- A lip seal closes the tilting joint of a robot's wrist, and needs something hard to run on: the head that turns in it is cast aluminium.
- Head: a spigot of 74 mm, 10.5 mm long from its shoulder (the datum) to a bearing's face. Its bore is 55 mm, and a steel sleeve slides into it with 0.02 mm of play.
- Seal: 80 x 92 x 7 mm, fixed in the wrist, from 2.5 to 9.5 mm off the datum.
- Motion: ±140° at up to 450°/s, reversing all day.
- The track must not turn or creep on the spigot, and must not keep the bearing from seating.
- Oil on one side, dust and spray on the other; 0 to 45 °C.
- Needed: 400 a year.

Aluminium would soon wear a groove under the lip, so a steel ring goes over the spigot. It is turned from C45 tube, then hardened and ground to the seal's 80 mm.

The bore is 73.92 mm, 0.08 mm under the spigot, and the ring is pressed on. From 20 down to 0 °C aluminium shrinks about 0.016 mm more than steel over this diameter, so the ring stays tight in the cold. Even on a rigid spigot the press fit would stretch it by only 0.08 / 74, or about 220 MPa, which suits its 3 mm wall. The hollow spigot gives too: under some 10 MPa its bore closes by up to 0.035 mm, more than the sleeve's play. The head's designer is therefore asked to have that bore finished to 55 mm after the ring is on.

At 10 mm it covers the whole seal and ends 0.5 mm short of the bearing, which therefore seats on the head alone. Its edges have 0.5 mm lead-ins for pressing on, all but the outer one at the bearing's end, which enters the seal first. There a lead-in would leave a corner at 79 mm, and a relaxed lip is 1 to 2 mm smaller than its shaft, so the corner could nick it as the head goes in. That edge has a polished radius of 1.5 mm instead, which starts at 77 mm, inside the lip. The full 80 mm still reaches 8.5 mm from the shoulder, past the lip. The lip slides at no more than 0.31 m/s.

The part in FreeCAD (millimetres):

```python
"""J5 seal track."""

import FreeCAD as App
import Part
from FreeCAD import Vector

LEAD = 0.5

J5_SEAL = (80, 92, 7)
J5_TRACK = (74, 10)  # bore and length of the ring that the J5 seal runs on
J5_TRACK_ROUND = 1.5  # polished radius that the seal's lip slides over, at the bearing's end

outer_radius = J5_SEAL[0] / 2
bore_radius = (J5_TRACK[0] - 0.08) / 2
length = J5_TRACK[1]


def rims(shape):
    """The circular edges of a shape as (edge, radius, height)."""
    return [(e, e.Curve.Radius, e.Curve.Center.z) for e in shape.Edges if isinstance(e.Curve, Part.Circle)]


piece = Part.makeCylinder(outer_radius, length).cut(
    Part.makeCylinder(bore_radius, length + 2, Vector(0, 0, -1))
)

# in place of the outer lead-in there
round_edges = [e for e, r, z in rims(piece) if abs(r - outer_radius) < 1e-4 and abs(z - length) < 1e-4]
piece = piece.makeFillet(J5_TRACK_ROUND, round_edges)

# lead-in at both ends of the bore and at the lower end of the outside
lead_edges = [e for e, r, z in rims(piece) if abs(r - bore_radius) < 1e-4 or abs(z) < 1e-4]
piece = piece.makeChamfer(LEAD, lead_edges)

result = piece
Part.show(result)
```
